- The piece that a hand or a hoist's hook actually bears on when a 121 kg battery cabinet is moved. There is one in each side.
- Side sheet: 1.5 mm steel with an opening 130 wide and 38 high. The piece lies behind the opening's straight upper edge, against the sheet's inner face, and has to keep the load off that cut edge.
- Cup behind the opening: inside 132 wide and 25 deep. It ends 25 mm above the opening's upper edge.
- At least 15 mm must stay free behind and above the piece for fingers and hook.
- Load: half the cabinet's weight, 121 x 9.81 / 2 = 594 N upward, possibly from a narrow hook at mid-length.
- Used with bare hands, in garages and outdoors at the van.
- 20,000 a year.

Bare sheet would carry the load on an edge 1.5 mm wide, which cuts fingers and lets a hook bite in. A round bar spreads it, and needs no shaping: 8 mm S235, sawn to length and tumbled to take off the burrs.

It is welded in with 2 mm showing below the sheet's edge. Showing 0.5 mm would keep a flat hook off the edge, but not a curved one or a bent finger: the edge's outer corner lies 5.5 mm out from the bar's lowest line, and a hook with a throat radius under 30 mm would bear on it too. Showing 2 mm clears hooks with a throat radius of 9 mm or more. Flesh gives more than that, so the side sheet's designer is asked to round the outer corner of the opening's upper edge to 0.5 mm before the cabinet is painted. The model draws the bar alone, without its height in the opening or the sheet's edge. At 131.6 mm long it fills the cup's 132 mm with 0.2 mm of play at each end, close enough to weld.

As a free beam it would be too weak. A hook at mid-length gives 594 x 131.6 / 4 = 19,500 Nmm, and on a section modulus of 50 mm³ that is 390 MPa against a yield of 235. So the bar is stitch welded along the side sheet and to the cup, and the sheet above the opening carries the load with it. A thicker bar could do without the sheet, but would take room from the fingers: 8 mm leaves 17 mm behind it.

The model, in OpenSCAD:

```openscad
// Handle grip. A round bar behind the opening's upper edge: fingers, or a hoist's hook, are to bear on it and not on the cut sheet.
// It is welded in with 2 mm showing below the sheet's edge.

$fn = 96;

HANDLE_W = 130;
GRIP_D = 8;
HANDLE_CUP_W = HANDLE_W + 2;
GRIP_L = HANDLE_CUP_W - 0.4;

module grip() {
    rotate([0, 90, 0])
        cylinder(d = GRIP_D, h = GRIP_L, center = true);
}

grip();
```
